If someone leans on the propeller, the motor's bell sinks against its preload spring and could strike the coils. Please design a small part that carries the spring and limits that travel to 0.5 mm.

Heights are from the top face of the upper bearing. The bearing's inner ring spans 10 to 13.8 mm in diameter; its outer ring starts at 14.4 mm and must not be touched. A 10 mm shaft runs through. The bell's underside is at 2.5 mm, with a 14 mm pocket rising to 3.5 mm. The coils top out at 1.5 mm.

The wave spring is 10.6 x 13.6 mm and gives 22 N at a height of 2.5 mm, between your part and the pocket's roof. Shaft, inner ring, spring and bell turn together, in air that may be wet. The quantity is 24,000 a year.

The spring needs a floor at 1 mm: from there to the pocket's roof is the 2.5 mm at which it gives 22 N. Around that floor I raise a rim as the stop.

The rim reaches 2.2 mm, so the bell lands after 0.3 mm and still clears the coils by 0.7 mm. It spans 14 to 16 mm in diameter: the inside lets the spring work freely, and the outside lies beyond the bell's pocket, so the bell meets metal.

A 16 mm cup would rub on the bearing's outer ring. It therefore stands on a foot 13 mm across and 0.4 mm high, which touches the inner ring only. The 10.2 mm bore slides over the shaft.

The rim and most of the floor are 1 mm thick, stiff enough in stainless steel, which won't rust in wet air. The part is turned from bar in one chucking.

The model, in OpenSCAD:

```openscad
// Spring cup. It stands on the upper bearing's inner ring and holds the preload spring. The bell lands on its rim, 0.7 above the coils. The bearing's top face is at z = 30.

$fn = 96;

POST_TOP = 30;
BELL_UNDER = 32.5;
PRELOAD_ROOM_D = 14;
CUP_D = 16;
CUP_BORE = 10.2;
CUP_FLOOR = 1;
CUP_FOOT_D = 13;
CUP_FOOT_H = 0.4;
CUP_GAP = 0.3;  // the gap is all that the rotor can sink
PRELOAD_FROM = POST_TOP + CUP_FLOOR;
CUP_TOP = BELL_UNDER - CUP_GAP;

bore = CUP_BORE / 2;
room = PRELOAD_ROOM_D / 2;
rim = CUP_D / 2;
foot = CUP_FOOT_D / 2;

module cup() {
    rotate_extrude()
        polygon([
            [bore, POST_TOP],
            [foot, POST_TOP],
            [foot, POST_TOP + CUP_FOOT_H],
            [rim, POST_TOP + CUP_FOOT_H],
            [rim, CUP_TOP],
            [room, CUP_TOP],
            [room, PRELOAD_FROM],
            [bore, PRELOAD_FROM]
        ]);
}

cup();
```
